Background: a portable fibre splicer of 1.92 kg stands on two of these, one a side, and may be dropped 0.5 m (9.4 J).

Requirements, in mm (x outward from the centre plane, y rearward, z from the ground):
1. Stand on the ground at z 0, near front and rear; 4.7 N a foot.
2. Lie on the case side, x 61.5, between y −58 and 63.
3. Fasten to M3 threads at x 59.3, behind 5.1 holes in the case wall, at (y,z) = (−51,40.5) and (53,40).
4. Reach under the bottom plate: underside z 11.2, edge x 60. Clear its screw heads, 5.5 across and 2.4 high, at (x,y) = (53.3,24) and (53.3,55.5).
5. Guard the lower corner of a monitor folded over the front: side x 61, with grips out to x 62 from z 37 up, front y −70, lower edge z 10.8.
6. Outdoors, −10 to +50 °C.
7. 3,000 a year for the right side.

Feet, side guard and monitor guard all want a soft, non-slip material, so they are one EPDM pressing.

The slab is 7 thick and lies on the case side. Its front foot is the slab's own lower edge, from y −56.7 to −38.2. The rear foot is a 15.8 mm disc at (56.3,41.3), under the bottom plate, so the weight presses straight on it. It sits between the two screw heads. Elsewhere the lower edge stays 4 or more off the ground, which leaves two definite feet.

In front, a lip runs forward to y −70 beside the monitor, 1.5 from its side and 0.5 from its grips. A shelf at z 4 to 9 lies under its corner. The lip is only level with the monitor's face, so a flat fall on the front can still reach the bezel.

The threads lie behind the case wall, so 5 mm holes take long metal sleeves that bear on them. Each sleeve's head holds 4 of rubber and sits 1 below the outer face. The recess for the front head reaches y −55.7, so the root of the monitor's lip ends at y −56. Run back to y −55, it would leave a sliver of rubber, 0.7 wide and 0.8 high, in that recess.

The part in CadQuery (millimetres):

```python
"""Right lower bumper."""

import cadquery as cq

WALL = 2.2
BODY_X = 61.6
FRONT = -58
BASE_Z = 12.2
SIDE_X = 68.5
LONG_SLEEVE_L = 8.2
SLEEVE_D = 5
SLEEVE_HEAD = 9.2
LOWER_SCREWS = [(-51, 40.5), (53, 40)]
POST_Z = 136
BUMPER_REAR = 64
LOWER_EDGE = [(-56.7, 0), (-38.2, 0), (-34.7, 5.3), (34, 4), (53, 4), (BUMPER_REAR, 9), (BUMPER_REAR, 51.5), (43, 51.8), (33.7, 38), (-38, 38.3), (-44.8, 48), (-57.5, 48), (-63, 39), (-62.3, 7.5)]
LOWER_POCKETS = [(2.3, [(-55.5, 31.6), (-41, 31.6), (-41, 23.6), (-55.5, 23.6)]), (2.3, [(-55.5, 19.2), (-41, 19.2), (-41, 10.8), (-55.5, 10.8)]),
                 (2, [(-32.5, 27), (34.8, 27), (34.8, 17.3), (-32.5, 17.3)]), (2.3, [(44, 30.8), (54.3, 30.8), (54.3, 10.5), (44, 10.5)]),
                 (1.2, [(-32.5, 31), (31.5, 31), (34, 40), (-37, 40)]), (1.2, [(-31, 11.8), (32, 11.8), (35.5, 2), (-35, 2)])]
FLUTE_Y, FLUTE_W, LIP_X, LIP_Y = 59, 2.6, (62.5, 66.3, 67.5), -70
FOOT_X, FOOT_Y, FOOT_D = 56.3, 41.3, 16
PLATE_T = 1


def outline(points, r=0):
    """A polygon with its corners rounded."""
    sketch = cq.Sketch().polygon([*points, points[0]])
    return sketch.vertices().fillet(r) if r else sketch


def across(points, x0, x1, r=0, taper=0):
    """An outline in y and z, run along x."""
    return cq.Workplane("YZ", origin=(x0, 0, 0)).placeSketch(outline(points, r)).extrude(x1 - x0, taper=taper)


def rectangle(x0, x1, y0, y1):
    return [(x0, y0), (x1, y0), (x1, y1), (x0, y1)]


SPIGOT_X = BODY_X - WALL - 0.05
LOWER_SEAT = SPIGOT_X - 0.05  # the long sleeves pass through the wall and bear on the base's inserts

inner, under = BODY_X - 0.1, BASE_Z - PLATE_T
heads = LOWER_SEAT + LONG_SLEEVE_L

bumper = across(LOWER_EDGE, inner, SIDE_X, r=1.5).faces(">X").edges().chamfer(0.7)
for depth, points in LOWER_POCKETS:
    bumper = bumper.cut(across(points, SIDE_X, SIDE_X - depth, r=1.2, taper=12))
bumper = bumper.cut(across(rectangle(FLUTE_Y, FLUTE_Y + FLUTE_W, 0, POST_Z), SIDE_X - 0.8, SIDE_X))

sleeves = cq.Workplane("YZ", origin=(inner, 0, 0)).pushPoints(LOWER_SCREWS).circle(SLEEVE_D / 2).extrude(10)
sleeve_heads = cq.Workplane("YZ", origin=(heads - 2, 0, 0)).pushPoints(LOWER_SCREWS).circle((SLEEVE_HEAD + 0.2) / 2).extrude(5)
bumper = bumper.cut(sleeves).cut(sleeve_heads)

foot = (
    cq.Workplane("XZ", origin=(FOOT_X, FOOT_Y, 0))
    .polyline([(0, 0), (FOOT_D / 2 - 0.8, 0), (FOOT_D / 2 - 0.2, 0.6), (FOOT_D / 2 - 0.1, 6), (0, 6)])
    .close()
    .revolve(360, (0, 0, 0), (0, 1, 0))
)

bumper = (
    bumper
    .cut(across(rectangle(LIP_Y, FRONT, 9, 60), inner, LIP_X[0]))
    .union(across([(LIP_Y, 4), (LIP_Y, 31), (FRONT - 2, 43), (FRONT + 2, 43), (FRONT + 2, 4)], *LIP_X[:2]))  # guards the folded monitor; its root ends short of the front sleeve's recess
    .union(across([(LIP_Y + 1.5, 7), (LIP_Y + 1.5, 29), (-64, 36), (-62, 36), (-62, 7)], *LIP_X[1:]))
    .union(across(rectangle(LIP_Y, -50, 4, 9), 59, LIP_X[0]))
    .union(across([(-56.7, 0), (-38.2, 0), (-35.5, 4), (-35.5, under), (-56.7, under)], 60, inner + 1, r=1))
    .union(across(rectangle(FOOT_Y - 10, FOOT_Y + 10, 5, under), FOOT_X - FOOT_D / 2, inner + 1, r=1))
    .union(foot)
)

result = bumper
```
